This tube carries shower water up to an overhead head and is also the rail for a sliding hand-shower holder. Take the centre of its lower end as datum. It rises vertically; its other end faces down, 300 mm in front of the datum and 927.6 mm above it. The top may not pass 1,100 mm.

Both ends receive a brass fitting with a 19.75 mm shank, 10 mm long, and a 22 mm collar. Two wall brackets grip the tube at 105.6 and 829.6 mm. Brackets and slider have 22.4 mm bores and are threaded on from the lower end, so the tube must be straight to at least 850 mm.

It holds 5 bar, and the slider hangs 30 N on it, 50 mm off its axis; allow 10 N for the head. Soap, steam and hard water are constant. Neighbouring parts are bright chrome. We need 40,000 a year.

The fittings' 19.75 mm shanks and the 22.4 mm bores lead to a stock tube of 22 x 1 mm. Stainless steel 304 suits constant wetting, and chrome plating matches the neighbours.

The wall is ample. Water at 5 bar gives 0.5 x 20 / (2 x 1) = 5 MPa. The head bends it more than the slider: 10 N at 300 mm is 3 N m, or 9 MPa on a section modulus of 331 mm³.

Two right-angle bends make the arm, mandrel-bent to one radius of 58 mm, 2.6 times the diameter, so one tool set does both. The arm's axis lies 76 mm above the outlet end. That leaves 76 - 58 = 18 mm of straight tube there, enough for the 10 mm shank. Between the bends 184 mm stays straight for the bender's clamp. The vertical run is straight to 945.6 mm, well past the upper bracket.

The part in CadQuery (millimetres):

```python
"""Riser. The centre of its lower end, the brief's datum, is at z = 49.4; the arm reaches forward along -Y."""

import cadquery as cq

G_COLLAR = 11.5
NECK_TOP = 33
UNION_SEAT = -4.9
TUBE_D, TUBE_WALL, BEND_R, ARM_Z, REACH, DROP = 22, 1, 58, 1053, 300, 76
UNION_Z = NECK_TOP - UNION_SEAT
TUBE_START = UNION_Z + G_COLLAR

path = (
    cq.Workplane("YZ")
    .moveTo(0, TUBE_START)
    .lineTo(0, ARM_Z - BEND_R)
    .tangentArcPoint((-BEND_R, ARM_Z), relative=False)
    .lineTo(-REACH + BEND_R, ARM_Z)
    .tangentArcPoint((-REACH, ARM_Z - BEND_R), relative=False)
    .lineTo(-REACH, ARM_Z - DROP)
    .wire()
)

riser = (
    cq.Workplane("XY", origin=(0, 0, TUBE_START))
    .circle(TUBE_D / 2)
    .circle(TUBE_D / 2 - TUBE_WALL)
    .sweep(path)
)

result = riser
```
